A turbomolecular pump passes its exhaust to a backing line through a short connection on the side of its base. Design that connection.

- Pump side: a flat pad 54 mm high, with a 36 mm port in its middle and four M5 threads, 10 mm deep, at the corners of a 43 mm square round the port's axis.
- Line side: a KF40 flange on the same axis, facing outward. Rim 55 mm across and 3 mm thick, back sloped at 15°, recess 41.2 mm across and 2.5 mm deep.
- The end may stand at most 55 mm from the pad.
- A KF clamp must close round the rim, and a straight key must reach the screws past it.
- Vacuum inside, atmosphere outside; process gas, some of it corrosive. Helium-tight at the pad.
- 400 a year.

The piece must seal at both ends, resist process gas and leave room for a clamp. I turn it in one piece from 304, so there is no weld to leak, then mill the foot square and passivate it.

The 36 mm bore carries on the port without a step. The neck is 42.7 mm across, a 3.35 mm wall. The foot is 52 mm square, 1 mm inside the pad's height on each side, and 7 mm thick, with its corners left at the 70 mm turned diameter.

The screws lie 30.4 mm from the axis. A 4 mm key there clears the 27.5 mm rim radius by at least 0.6 mm. A length of 45 mm leaves 33 mm of neck between foot and rim, so screws can be brought in sideways and the clamp closes freely.

The foot's face has a groove from 40 to 45.4 mm, 1.5 mm deep. It squeezes a 2 mm O-ring by 25% and stays 5 mm clear of the screw holes.

The part in build123d (millimetres):

```python
"""Outlet stub."""

from math import radians, tan
from build123d import *

EDGE = 0.3  # broken corners of turned pieces
CLEAR = {3: 3.4, 4: 4.5, 5: 5.5, 8: 9}
GLAND = {2: (2.7, 1.5), 2.5: (3.4, 1.9), 3.5: (4.8, 2.7), 6: (8, 4.5)}  # O-ring cord: groove width, depth
OUTLET_PAD = (180, 95, 54, 36, 43, 5, 10)  # screws spread so that a straight key passes the rim
OUTLET_L, OUTLET_NECK, OUTLET_SQUARE, OUTLET_CORNERS, OUTLET_T = 45, 42.7, 52, 70, 7
KF_D, KF_RIM, KF_ANGLE, KF_RECESS, KF_DEPTH = 55, 3, 15, 41.2, 2.5  # ISO 2861 KF40
OUTLET_SEAL = (40, 2)
DOWN = (Align.CENTER, Align.CENTER, Align.MAX)


def under(z):
    """A plane that looks down, with the product's angles mirrored."""
    return Plane((0, 0, z), x_dir=(1, 0, 0), z_dir=(0, 0, -1))


def square_of(pad):
    return GridLocations(pad[4], pad[4], 2, 2)


def bore(d, depth):
    Cylinder(d / 2, depth, align=DOWN, mode=Mode.SUBTRACT)


def groove(inside, outside, depth):
    """A ring groove in a face, to be subtracted."""
    with BuildPart() as tool:
        Cylinder(outside / 2, depth, align=DOWN)
        bore(inside, depth)
    return tool.part


def gland(seal):
    width, depth = GLAND[seal[1]]
    return seal[0], seal[0] + 2 * width, depth


def section(points, origin=0, edge=EDGE, seam=None):
    """Half section (radius, height) of a turned piece, anticlockwise, with its outer corners broken, except at the height of a seam."""
    out = []
    for a, b, c in zip(points[-1:] + points, points, points[1:] + points[:1]):
        back, on = Vector(a) - Vector(b), Vector(c) - Vector(b)
        outer = b[0] > 0 and b[1] != seam and on.cross(back).Z > 0 and abs(on.dot(back)) < 1e-6 and min(on.length, back.length) > 3 * edge
        out += [Vector(b) + way.normalized() * edge for way in (back, on)] if outer and edge else [Vector(b)]
    return [(round(p.X, 4), round(p.Y - origin, 4)) for p in out]


def turned(points):
    with BuildPart() as piece:
        with BuildSketch(Plane.XZ):
            Polygon(*points, align=None)
        revolve()
    return piece.part


KF_BACK = OUTLET_L - KF_RIM - (KF_D - OUTLET_NECK) / 2 * tan(radians(KF_ANGLE))
OUTLET_STUB = section([
    (OUTLET_PAD[3] / 2, 0), (OUTLET_CORNERS / 2, 0), (OUTLET_CORNERS / 2, OUTLET_T), (OUTLET_NECK / 2, OUTLET_T), (OUTLET_NECK / 2, KF_BACK),
    (KF_D / 2, OUTLET_L - KF_RIM), (KF_D / 2, OUTLET_L), (KF_RECESS / 2, OUTLET_L), (KF_RECESS / 2, OUTLET_L - KF_DEPTH),
    (OUTLET_PAD[3] / 2, OUTLET_L - KF_DEPTH)])

with BuildPart() as stub:
    add(turned(OUTLET_STUB))
    with BuildSketch():
        Circle(OUTLET_CORNERS)
        Rectangle(OUTLET_SQUARE, OUTLET_SQUARE, mode=Mode.SUBTRACT)
    extrude(amount=OUTLET_T, mode=Mode.SUBTRACT)
    with Locations(under(0)):
        add(groove(*gland(OUTLET_SEAL)), mode=Mode.SUBTRACT)
        with square_of(OUTLET_PAD):
            bore(CLEAR[5], OUTLET_T)

result = stub.part
```
